This plate closes the pilot chamber over a regulator's diaphragm and carries the pilot valves and electronics cover; 10,000 a year, 1.0 MPa, proof 1.5. From its lower face and the valve axis: the diaphragm is free over 44 mm, and its bead seals against that face on a 49 mm circle; its 32 mm disc has its top at 1.5 mm and must stop after rising 2.5; the stem's end, inside a nut 7 mm across flats, then reaches 11. Supply air enters from below 29.5 mm left and outlet air 29.5 mm right, and the valve unit above takes them 15 mm out on the same sides, pilot air on the axis, and returns vented air at (−14.5, −6) for release at the front, while the cover's inside must breathe and yet stay dry to IP65, through a 6.4 mm vent membrane stuck on the plate's top. M4 screws pass on a 57 mm square, a 3 mm pin enters at (30, 21), and M3 screws hold the valves on 16 × 27 and the 50 mm cover on 41 × 41; the cover's 1.4 mm tongue reaches down 1 mm onto a 1.5 mm high seal.

The height of the deck is free, so I set it at 14.5 mm. That equals the sideways shift from 29.5 to 15 mm, so one straight 45° drilling on each side carries the air up. The chamber's roof slopes at 45° too, which leaves 1.9 mm of metal beside each drilling.

A die casting in A380 gives the domed chamber, the 50 mm plinth and the seal groove; joint faces, threads and airways are machined. The dome is 9 mm high, with a deeper pocket for the stem's end.

Only 5.5 mm of roof is left over the dome, too little for the 8.5 mm drillings of the valve screws. Bosses therefore hang down to 4 mm above the lower face. With two more pads, they also stop the disc at its 2.5 mm.

The seal groove is 2.2 mm deep, so the tongue squeezes the seal by 20%. Straight walls, cast 2.6 mm deep with the machining stock, would drag on the die. They therefore have 2° of draft a side, which narrows the groove from 1.8 mm at the deck to 1.65 mm at its floor and still clears the 1.4 mm tongue. Vented air leaves by an M5 port at the front, and the cover breathes through a 2 mm hole at the rear.

CAD program (build123d, mm):

```python
"""Pilot plate."""

from math import radians, tan
from build123d import *

MID_H = 17.5
PILOT_H = 11
PLINTH_H = 3.5
DECK_H = PILOT_H + PLINTH_H
STOCK = 0.4
CAST_WALL = 3
CAST_R = 1
DRAFT = 1
CORE_DRAFT = 3
M3 = (3, 0.5, 2.5)
M5 = (5, 0.8, 4.2)
M3_CLEAR = 3.4
M4_CLEAR = 4.5
GLAND = 0.8
PLATE = 68
PLATE_R = 5
STACK_PITCH = 57
KEY_PIN, KEY_PIN_D, KEY_PIN_L = (30, 21), 3, 24  # lets body and plates go together one way only
LINK_X = 24.5
LINK_REACH = 5
AIRWAY_D = 2
RISER_X, TAP_X = LINK_X + LINK_REACH, 20
STROKE = 2.5
BELLY_D = 44
DISC_T = 1.5
BEAD_D = 49
DISC_STOP = DISC_T + STROKE
COUNTERBORE_D, COUNTERBORE_H, VENT_X, VENT_Z, VENT_MOUTH = 8.5, 5, -17.5, 5.5, 6.4
VENT_THREAD, VENT_DRILLED, VENT_WAY_D, VENT_TURN_Y = 6, 8, 1.5, -17
DOME_WALL, DOME_H, STOP_D, DIMPLE_D, DECK_THREAD, DECK_DRILLED = 3.6, 9, 7, 3, 7.5, 8.5
DECK_PORT_X = RISER_X - DECK_H  # where the two 45 degree airways come out
VENT_PORT, STOP_PADS, NUT_ROOM = (-14.5, -6), [(-9, 0), (9, 0)], (8, 2.6)
BREATHER = (4, 18.9)
BREATHER_TURN_Y = 24
COVER = 50
COVER_R = 4.5
COVER_WALL = 2.5
COVER_PITCH = 41
SEAL_H = 1.5
SEAL_GROOVE_W = 1.8
TONGUE_W = 1.4
TONGUE_H = 1
ODD_CORNER_R = 2.5  # one corner of the tongue differs, so that the cover goes on one way only
BASE_PITCH = (16, 27)
UP, DOWN = (Align.CENTER, Align.CENTER, Align.MIN), (Align.CENTER, Align.CENTER, Align.MAX)
CUT = Mode.SUBTRACT
SIDES = (-1, 1)


def corners(dx, dy):
    return [(i * dx / 2, j * dy / 2) for i in SIDES for j in SIDES]


STACK_SCREWS, COVER_SCREWS = corners(STACK_PITCH, STACK_PITCH), corners(COVER_PITCH, COVER_PITCH)
BASE_SCREWS = corners(*BASE_PITCH)
LINKS, RISERS, PORT_TAPS = ([(s * x, 0) for s in SIDES] for x in (LINK_X, RISER_X, TAP_X))
SLANTED = [*[((s * RISER_X, 0, 0), (s * DECK_PORT_X, 0, DECK_H), AIRWAY_D, 1.5) for s in SIDES],
           ((*VENT_PORT, DECK_H), (VENT_X, VENT_TURN_Y, VENT_Z), VENT_WAY_D, 0), ((*BREATHER, DECK_H), (BREATHER[0], BREATHER_TURN_Y, VENT_Z), VENT_WAY_D, 0)]


def slope(length, degrees):
    return length * tan(radians(degrees))


def above(z):
    return Plane.XY.offset(z)


def below(z):
    return Plane((0, 0, z), x_dir=(1, 0, 0), z_dir=(0, 0, -1))


def on(z, points, way=1):
    """Places on a level face that looks up, or down."""
    return Locations(*[Plane((x, y, z), x_dir=(1, 0, 0), z_dir=(0, 0, way)) for x, y in points])


def side(way, z, across=0):
    """The place at a height on a side of the stack, looking outward."""
    x, y = way
    return Plane((x * PLATE / 2 + abs(y) * across, y * PLATE / 2, z), z_dir=(x, y, 0))


FRONT = (0, -1)
REAR = (0, 1)


def bore(d, depth):
    Cylinder(d / 2, depth, align=DOWN, mode=CUT)


def countersink(d, angle=90):
    Cone(0, d / 2, d / 2 / tan(radians(angle / 2)), align=DOWN, mode=CUT)


def tapped(thread, length, drilled):
    bore(thread[0], length)
    bore(thread[2], drilled)


def cored_hole(d, depth):
    Cone(d / 2 - slope(depth, 2), d / 2, depth, align=DOWN, mode=CUT)


def core_out(part, depth, angle=CORE_DRAFT, radius=CAST_R):
    """Sinks the last sketch as drafted pockets with rounded floors."""
    plane = part.pending_face_planes[0]
    for core in extrude(amount=depth, mode=Mode.PRIVATE).solids():
        core = core.draft(core.faces().filter_by(plane, reverse=True), plane, angle)
        floor = core.faces().sort_by(Axis(plane.origin, plane.z_dir))[-1]
        add(core.fillet(radius, floor.edges()), mode=CUT)


def cover_room(grow=0):
    """The outline of the room in the cover, at its rim."""
    wall, tube = COVER / 2 - COVER_WALL + grow, COVER_PITCH / 2 - COVER_R + grow
    with BuildSketch() as room:
        RectangleRounded(2 * wall, 2 * tube, 1.5 + grow)
        RectangleRounded(2 * tube, 2 * wall, 1.5 + grow)
        fillet([v for v in room.vertices() if abs(v.X + v.Y) < 0.01 and v.X < 0], ODD_CORNER_R - grow)
        fillet([v for v in room.vertices() if abs(abs(v.X) - abs(v.Y)) < 0.01], COVER_R - grow)
    return room.sketch


def seal_track(width):
    with BuildSketch() as track:
        add(cover_room((TONGUE_W + width) / 2))
        add(cover_room((TONGUE_W - width) / 2), mode=CUT)
    return track.sketch


def make_pilot_plate_casting():
    with BuildPart() as plate:
        with BuildSketch(above(-STOCK)):
            RectangleRounded(PLATE, PLATE, PLATE_R)
        extrude(amount=PILOT_H + STOCK, taper=DRAFT)
        fillet(plate.edges().group_by(Axis.Z)[-1], 0.6)
        with BuildSketch(below(DECK_H + STOCK)):  # plinth for the cover
            RectangleRounded(COVER, COVER, COVER_R)
        extrude(amount=PLINTH_H + STOCK, taper=-2)
        with BuildSketch(above(DECK_H - TONGUE_H - GLAND * SEAL_H)):  # groove for the cover's tongue and seal
            add(seal_track(SEAL_GROOVE_W))
        groove = extrude(amount=PLINTH_H, mode=Mode.PRIVATE).solid()
        walls = groove.faces().filter_by(Axis.Z, reverse=True)
        add(groove.draft(walls, below(DECK_H), 2), mode=CUT)  # full width at the deck, narrower at the floor, to leave the die
        r = BELLY_D / 2
        with BuildSketch(Plane.XZ):  # pilot chamber
            Polygon((0, -STOCK), (r, -STOCK), (r - 0.2, DOME_WALL), (r - 0.2 - DOME_H + DOME_WALL, DOME_H), (0, DOME_H), align=None)
        revolve(axis=Axis.Z, mode=CUT)
        with on(DISC_STOP, BASE_SCREWS + STOP_PADS):  # screw bosses and pads that stop the upper disc
            Cone(STOP_D / 2, STOP_D / 2 + 0.3, DOME_H - DISC_STOP + 1, align=UP)
        with on(DOME_H, [(0, 0)], -1):  # room for the stem's nut
            cored_hole(*NUT_ROOM)
        with BuildSketch(above(-STOCK)) as coring:
            Rectangle(PLATE - 2 * CAST_WALL, PLATE - 2 * CAST_WALL)
            Circle(BEAD_D / 2 + 2, mode=CUT)
            for angle in (-45, 0, 45):  # ribs for the screws and airways
                Rectangle(2 * PLATE, 6.6, rotation=angle, mode=CUT)
            with Locations(*STACK_SCREWS):
                Rectangle(COUNTERBORE_D + 3.5, COUNTERBORE_D + 3.5, mode=CUT)
            with Locations((VENT_X - 1, -PLATE / 2)):
                Rectangle(M5[0] + 4, COVER / 2 + 5, mode=CUT)
            with Locations((BREATHER[0], PLATE / 2)):
                Rectangle(AIRWAY_D + 3, COVER / 2, mode=CUT)
            with PolarLocations(0, 4), Locations(KEY_PIN):  # one is drilled for the pin, three stop it
                Circle(KEY_PIN_D / 2 + 2, mode=CUT)
            fillet(coring.vertices(), 1.3)
        core_out(plate, PILOT_H - 2.2, radius=0.8)
        with on(-STOCK, corners(COVER_PITCH + 1, COVER_PITCH + 1), -1):
            cored_hole(4.4, 4.6)
        with on(DECK_H + STOCK, corners(25, 37.6)):
            cored_hole(3.6, 6.5)
        with Locations(side(FRONT, VENT_Z, VENT_X)):
            cored_hole(M5[2] - 0.6, VENT_DRILLED - STOCK)
        with on(PILOT_H, STACK_SCREWS):
            cored_hole(COUNTERBORE_D - 2 * STOCK, COUNTERBORE_H - STOCK)
    return plate.part


with BuildPart() as plate:
    add(make_pilot_plate_casting())
    split(bisect_by=above(0), keep=Keep.TOP)
    split(bisect_by=above(DECK_H), keep=Keep.BOTTOM)
    with on(PILOT_H, STACK_SCREWS):
        bore(COUNTERBORE_D, COUNTERBORE_H)
        bore(M4_CLEAR, PILOT_H)
    with on(DECK_H, COVER_SCREWS + BASE_SCREWS):
        tapped(M3, DECK_THREAD, DECK_DRILLED)
    with on(DECK_H, [(0, 0)]):
        bore(VENT_WAY_D, DECK_H)
    with on(0, RISERS, -1):
        countersink(DIMPLE_D)
    with on(DECK_H, [VENT_PORT, BREATHER]):
        countersink(DIMPLE_D)
    for start, end, d, past in SLANTED:
        way = Vector(start) - Vector(end)
        with Locations(Plane(Vector(start) + way.normalized() * d, z_dir=way)):
            bore(d, d + way.length + past)
    with Locations(side(FRONT, VENT_Z, VENT_X)):  # pilot vent, M5
        tapped(M5, VENT_THREAD, VENT_DRILLED)
        countersink(VENT_MOUTH)
        bore(VENT_WAY_D, PLATE / 2 + VENT_TURN_Y + 0.5)
    with Locations(side(REAR, VENT_Z, BREATHER[0])):  # the lowest point of the breather, by which it drains
        bore(AIRWAY_D, PLATE / 2 - BREATHER_TURN_Y + 0.5)
    with on(0, [KEY_PIN], -1):
        bore(M3_CLEAR, (KEY_PIN_L - MID_H) / 2 + 1)

result = plate.part
```
